One hand closes a fire valve with this wheel, through a gearbox that asks for 6 N·m at full water pressure. The force on the rim may not exceed 150 N. Somebody will also pull with 350 N once the valve is at its stop, and nothing may take a set. The wheel goes on the end of an 11.94 mm steel shaft that stands 49 mm out of the gearbox. The shaft runs 160 mm above the axis of a water pipe whose couplings reach 85 mm from that axis, so nothing may extend more than 75 mm from the shaft. It lives outdoors and may not be turned for years. Production is 4,000 a year.

Effort sets the least size and the couplings the greatest. At 122 mm across, with a rim 15 mm thick for the palm, the hand pulls at 53.5 mm: 6 / 0.0535 = 112 N. A 90 mm wheel with the same rim would need 160 N. The rim clears the couplings by 14 mm.

Cast iron, sand cast and powder coated, is enough for these loads. Three spokes, 19 mm wide and 9 mm thick, lie in the rim's plane, so the pattern parts there.

The hub is 32 mm long, narrowing from 38 to 31 mm toward the gearbox, and leaves 17 mm of bare shaft. A 4 mm grooved pin crosses hub and shaft 22 mm from the outer face. At 19 N·m it carries 1,591 N on each shear plane, 129 MPa, and stays elastic. It is a drive pin and will not protect the gears from a bar in the spokes.

CAD program (FreeCAD, mm):

```python
"""Handwheel."""

import math

import FreeCAD as App
import Part
from FreeCAD import Vector

SHAFT_D = 12
WHEEL_D = 122
RIM_D = 15
RIM_Z = 1.5
WHEEL_HUB_D, WHEEL_NECK_D, WHEEL_HUB_L = 38, 31, 32
WHEEL_PIN_Z, WHEEL_PIN_D = 22, 4  # a drive pin in double shear, and no overload fuse: 130 MPa at a hand's full 19 N m, elastic to 31 N m
SPOKES, SPOKE_ANGLE, SPOKE_W, SPOKE_T = 3, 30, 19, 9  # spokes lie in the rim's plane


def rounded_profile(x, z, corners):
    """Closed wire across the X axis, from corners (y, z, radius)."""
    points = [Vector(x, cy, z + cz) for cy, cz, _ in corners]
    count = len(points)
    ends, arcs = [], []
    for i, p in enumerate(points):
        radius = corners[i][2]
        if not radius:
            ends.append((p, p))
            arcs.append(None)
            continue
        before = (points[i - 1] - p).normalize()
        after = (points[(i + 1) % count] - p).normalize()
        half = before.getAngle(after) / 2
        setback = radius / math.tan(half)
        start, end = p + before * setback, p + after * setback
        middle = p + (before + after).normalize() * (radius / math.sin(half) - radius)
        ends.append((start, end))
        arcs.append(Part.Arc(start, middle, end).toShape())

    edges = []
    for i in range(count):
        if arcs[i]:
            edges.append(arcs[i])
        edges.append(Part.LineSegment(ends[i][1], ends[(i + 1) % count][0]).toShape())
    return Part.Wire(edges)


def wheel_casting():
    ring, hub_r, neck_r = (WHEEL_D - RIM_D) / 2, WHEEL_HUB_D / 2, WHEEL_NECK_D / 2
    rim = Part.makeTorus(ring, RIM_D / 2, Vector(0, 0, RIM_Z))
    hub = rounded_profile(0, 0, [
        (0, 0, 0),
        (hub_r - 0.5, 0, 0),
        (hub_r, RIM_Z, 0),
        (hub_r - 0.5, SPOKE_T + 5, 2),
        (neck_r + 0.5, SPOKE_T + 8, 2),
        (neck_r, WHEEL_HUB_L, 2),
        (0, WHEEL_HUB_L, 0),
    ])
    wheel = rim.fuse(Part.Face(hub).revolve(Vector(0, 0, 0), Vector(0, 0, 1), 360))

    sections = []
    for x, front, edge in ((neck_r - 3, RIM_Z - 0.6, 0.8), (ring, SPOKE_T / 2, 3)):
        w, back = SPOKE_W / 2, SPOKE_T - front
        sections.append(rounded_profile(x, RIM_Z, [
            (w, 0, 0),
            (w - back / 8, back, 3),
            (back / 8 - w, back, 3),
            (-w, 0, 0),
            (front / 8 - w, -front, edge),
            (w - front / 8, -front, edge),
        ]))
    spoke = Part.makeLoft(sections, True)
    for i in range(SPOKES):
        wheel = wheel.fuse(spoke.rotated(Vector(0, 0, 0), Vector(0, 0, 1), SPOKE_ANGLE + i * 360 / SPOKES))

    # the seams between spokes and rim
    seams = [e for e in wheel.Edges if 0.8 * ring < e.CenterOfMass.Length < 0.95 * ring]
    return wheel.makeFillet(2, seams)


shaft_hole = Part.makeCylinder(SHAFT_D / 2, 3 * WHEEL_HUB_L, Vector(0, 0, -1.5 * WHEEL_HUB_L))
pin_hole = Part.makeCylinder(
    WHEEL_PIN_D / 2, WHEEL_HUB_D, Vector(-WHEEL_HUB_D / 2, 0, WHEEL_PIN_Z), Vector(1, 0, 0)
)

result = wheel_casting().cut(shaft_hole).cut(pin_hole)
Part.show(result)
```
